The control box under a rail cart's deck is welded from flat walls and must keep out dust and drips. This part is its left side, through which five cables leave.

Datum: rear lower corner, seen from outside; distances run forward and up.

- The wall spans 326.6 mm, from the rear wall's outer face to the front skirt, and 146 mm up to the deck. A hatch frame 3.4 mm thick meets its lower edge inside.
- Three cables, of 10, 5 and 5 mm, go to a drive that swings ±28° about a vertical axis 125 mm forward and 110 mm outside the wall. They hang in free loops that should start behind that axis.
- Two 5 mm cables go to a sensor and a switch near the front corner.
- The 10 mm cable takes an M16 gland with a nut 22 mm across flats. The others take M12 glands with 17 mm nuts. All seal on the wall's outer face.
- Yearly need: 40.

The neighbours fix the outline, so the choice left is where the cables pass. The wall is laser cut from 3.4 mm S235, which welds to the skirt and deck and gives the glands' seals a flat, stiff face.

The three drive cables leave 28, 58 and 84 mm from the rear edge, all behind the swing axis. The thick one is rearmost. The two front cables leave at 245 and 275 mm, close to the corner they serve.

The closest holes are 26 mm apart. M12 nuts measure 19.6 mm over their corners, so over 6 mm stays free between them.

All holes stand 33.6 mm above the lower edge. The largest nut then clears the hatch frame by about 17 mm and can be reached through the hatch. The holes are 16.3 and 12.3 mm, plain, because lock nuts hold the glands.

The part in CadQuery (millimetres):

```python
"""Left wall.

x runs rearward from the middle of the wall's length, y up from its lower edge, z inward from its outer face.
The gland tables give each y on the cart, counted rearward from the cart's middle.
"""

import cadquery as cq

T_SHEET = 1.9
T_SKIN = 3.42
T_TOP = 12.7
T_PAD = 15.88
RAIL_H = 79.4
WHEEL_D = 200
AXLE_Z = RAIL_H + WHEEL_D / 2
HOUSE_ABOVE = 109
HOUSE_TOP = HOUSE_ABOVE + T_TOP
HUB_GAP = 28
HUB_L = 92
SHIM_T = T_SHEET
PAD_Z = AXLE_Z + HOUSE_TOP + HUB_GAP + HUB_L + SHIM_T
SKIRT = 590
BEAM_H = 63.5
BEAM_Z = PAD_Z + T_PAD
UNDER = BEAM_Z + BEAM_H
INSIDE = SKIRT - T_SKIN
CASE_Y = -260
CASE_H = 146
CASE_Z, CASE_L, CASE_MID = UNDER - CASE_H, INSIDE + CASE_Y, (CASE_Y - INSIDE) / 2
GLAND_Z = 390
LEFT_GLANDS = {"power": (-288, 16), "hall": (-318, 12), "brake": (-344, 12), "sensor": (-505, 12), "limit": (-535, 12)}  # y, thread
RIGHT_GLANDS = {"limit": (-445, 12)}


def side_holes(side):
    """Gland holes of a side wall: x, y, diameter."""
    return [(side * (CASE_MID - y), GLAND_Z - CASE_Z, m + 0.3) for y, m in (RIGHT_GLANDS if side > 0 else LEFT_GLANDS).values()]


length = CASE_L
holes = side_holes(-1)

part = cq.Workplane("XY").box(length, CASE_H, T_SKIN, centered=(True, False, False))
for x, y, d in holes:
    part = part.faces(">Z").workplane(origin=(0, 0, 0)).pushPoints([(x, y)]).hole(d)

result = part
```
